Give the navigation scanner of a patrol robot a front shell that protects its edges and matches the robot's white parts.

Datum: the scanner's mounting face and, in it, the axis of the cable socket; y runs backward.
- Scanner's base: 142 mm wide and 62 high. Its front bows from y = -56.5 at the sides to -90 in the middle, with corners of 23.
- Above the base its dark window, slightly smaller in plan, rises to 164.
- M4 threads in both sides at y = -30, 30 mm up.
- Keep the view free from 75 to 150 mm up and 60 to each side.
- A rear hood starts at y = -13.

People may push the scanner's front with 200 N. It stands in sun and rain. 80 a year, and it must come off without dismounting the scanner.

A curved shell with a large opening, wanted 80 times a year, doesn't pay for a mould. I have it sintered from PA12 powder and painted, which also covers it against sunlight.

The shell's wall is 2.7 mm thick and its roof 3. It follows the scanner's bowed plan, 0.3 mm off the base, so it is 148 mm wide and reaches to y = -93. It is open below and behind, and slides on from the front while the scanner stays bolted down. It ends at y = -13, against the hood. Two 4.5 mm holes in the sides meet the scanner's threads.

Its inside is 142.6 mm wide. At 142 mm, just like the scanner's base, it would be too tight to slide on reliably: sintering strays by about 0.4 mm over that width, and paint takes some room too. Of the 0.6 mm between them, 0.2 mm are left for the paint.

Below the window its wall stands 0.3 mm off the scanner's base. A push there closes that gap, goes into the scanner and hardly bends the plastic.

The opening is 130 mm wide, from 65 to 158 mm up, a little larger than the view that must stay free. Its lower corners are rounded to 18 mm. The roof is 169 mm up, with 2 mm of air over the scanner's window.

The model, in CadQuery:

```python
"""Scanner frame."""

import cadquery as cq

SCANNER_W = 148
SCANNER_H = 169
SCANNER_NOSE = -93
SCANNER_SHOULDER = -58
SCANNER_SPLIT = -13
SHELL_T = 3
SHELL_PLAY = 0.3  # off the scanner's base at the sides and front, for sintering and paint; the wall there is thinner by as much
WINDOW_W, WINDOW_FROM, WINDOW_TO = 130, 65, 158
SCANNER_SIDE = (-30, 30)
CLEAR = {3: 3.4, 4: 4.5, 5: 5.5, 6: 6.6, 8: 9}


def scanner_plan(inset, back):
    """Straight sides and a bowed front."""
    x, y = SCANNER_W / 2 - inset, SCANNER_SHOULDER + inset / 2
    return (
        cq.Sketch()
        .arc((-x, y), (0, SCANNER_NOSE + inset), (x, y))
        .segment((x, y), (x, back))
        .segment((x, back), (-x, back))
        .segment((-x, back), (-x, y))
        .assemble()
        .vertices("<Y")
        .fillet(26 - inset)
        .reset()
    )


def make_scanner_frame():
    frame = (
        cq.Workplane("XY")
        .placeSketch(scanner_plan(0, SCANNER_SPLIT))
        .extrude(SCANNER_H)
        .faces(">Z")
        .edges("not >Y")
        .fillet(4)
    )
    inside = (
        cq.Workplane("XY")
        .placeSketch(scanner_plan(SHELL_T - SHELL_PLAY, 0))
        .extrude(SCANNER_H - SHELL_T)
    )
    window = (
        cq.Workplane("XZ", origin=(0, -30, (WINDOW_FROM + WINDOW_TO) / 2))
        .rect(WINDOW_W, WINDOW_TO - WINDOW_FROM)
        .extrude(80)
        .edges("|Y").edges("<Z").fillet(18)
        .edges("|Y").edges(">Z").fillet(5)
    )
    side_holes = (
        cq.Workplane("YZ")
        .center(*SCANNER_SIDE)
        .circle(CLEAR[4] / 2)
        .extrude(SCANNER_W / 2, both=True)
    )
    return frame.cut(inside).cut(window).cut(side_holes)


result = make_scanner_frame()
```
